Behind a floor-mounted robot arm stands a cast connection box for its cables. Dragged hoses and lifting slings should strike a guard before they reach the top of the box. Heights count from the floor, distances back from the arm's vertical axis.

- Box: 230 mm wide, top at 150 mm, walls 14 mm thick.
- Each side wall has two M6 threads at 125 mm height, 242 and 278 mm back.
- A fixed rim of radius 237 lies in front, with its top at 190 mm.
- Between the rim and 260 mm height, the turning column sweeps out to radius 225.
- Keep at least 75 mm free above the box, for a hand.
- A hose may pull on the guard's middle with 200 N in any direction.
- Indoor workshop with welding spatter; 300 a year.

A hoop over the box needs only the four side threads. It is one strip of 4 mm mild steel, laser-cut with its holes and folded twice, then painted. At this volume it needs no tool of its own. Sharp laser-cut edges would cut into a dragged hose, a sling or a hand, so they are rounded to 1 mm all round the strip before it is folded.

The strip is 64 mm wide. Its front edge lies 228 mm back, 3 mm clear of the turning parts. That edge overlaps the rim, so the bridge must pass above it: its underside is at 235 mm, 45 mm over the rim and 85 mm over the box.

A pull of 200 N on the middle bends the bridge by at most 200 × 234 / 4 = 11.7 N m. The section modulus is 64 × 4² / 6 = 171 mm³, which gives 69 MPa, well below yield.

The inner bend radius equals the sheet's thickness. The screw holes are 7 mm for M6, which allows for scatter in the folds, and the legs run 12 mm past them.

The part in build123d (millimetres):

```python
"""Guard. The origin is the middle of the bridge's underside, 235 above the floor and 260 behind the arm's axis; x points toward that axis, z up."""

import math
from build123d import *

CENTRE = ((0, 0),)
CUT = Mode.SUBTRACT


def near(y, x=0, z=0):
    return Plane((x, y, z), (1, 0, 0), (0, -1, 0))


def front(x, y=0, z=0):
    return Plane((x, y, z), (0, 1, 0), (1, 0, 0))


def pair_of(w):
    return [(-w / 2, 0), (w / 2, 0)]


def outline(corners, radius=0):
    """A polygon of (u, v) or (u, v, corner radius)."""
    if sum(a[0] * b[1] - a[1] * b[0] for a, b in zip(corners, [*corners[1:], corners[0]])) < 0:
        corners = corners[::-1]
    points, turns = [Vector(*c[:2]) for c in corners], []
    for corner, before, p, after in zip(corners, [points[-1], *points], points, [*points[1:], points[0]]):
        r, a, b = corner[2] if len(corner) > 2 else radius, (before - p).normalized(), (after - p).normalized()
        half = math.radians(a.get_angle(b)) / 2
        turns.append([p + a * r / math.tan(half), p + (a + b).normalized() * (r / math.sin(half) - r), p + b * r / math.tan(half)] if r else [p])
    edges = []
    for turn, following in zip(turns, [*turns[1:], turns[0]]):
        edges += [Edge.make_three_point_arc(*turn)] if len(turn) > 1 else []
        edges += [Edge.make_line(turn[-1], following[0])] if (following[0] - turn[-1]).length > 1e-6 else []
    return Face(Wire(edges))


def prism(plane, face, z0, z1, mode=Mode.ADD, draft=0):
    """Extrudes a face from z0 to z1 over a plane."""
    extrude(plane.offset(z0) * face, abs(z1 - z0), plane.z_dir * (z1 - z0), taper=draft, mode=mode)


def disc(plane, d, z0, z1, mode=Mode.ADD, at=CENTRE):
    with Locations(plane.offset(z0)), Locations(*at):
        Cylinder(d / 2, z1 - z0, align=(Align.CENTER, Align.CENTER, Align.MIN), mode=mode)


BOX_W = 230
GUARD_W = 64
GUARD_Z = 235
GUARD_SCREW_Z = 125
GUARD_SCREWS = pair_of(36)
PLATE_T = 4
GUARD_LEG, GUARD_BEND, GUARD_HOLE = GUARD_Z - GUARD_SCREW_Z + 12, 4, 7
GUARD_EDGE = 1  # rounded on the flat strip, before it is folded

with BuildPart() as guard:
    a, b, r = BOX_W / 2, BOX_W / 2 + PLATE_T, GUARD_BEND
    prism(front(0), outline([(-b, -GUARD_LEG), (-a, -GUARD_LEG), (-a, 0, r), (a, 0, r), (a, -GUARD_LEG), (b, -GUARD_LEG), (b, PLATE_T, r + PLATE_T),
                            (-b, PLATE_T, r + PLATE_T)]), -GUARD_W / 2, GUARD_W / 2)
    sides, ends = guard.edges().group_by(Axis.X), guard.edges().filter_by(Axis.X).group_by(Axis.Z)[0]
    fillet([*sides[0], *sides[-1], *ends], GUARD_EDGE)
    disc(near(0, 0, GUARD_SCREW_Z - GUARD_Z), GUARD_HOLE, -b, b, CUT, GUARD_SCREWS)

result = guard.part
```
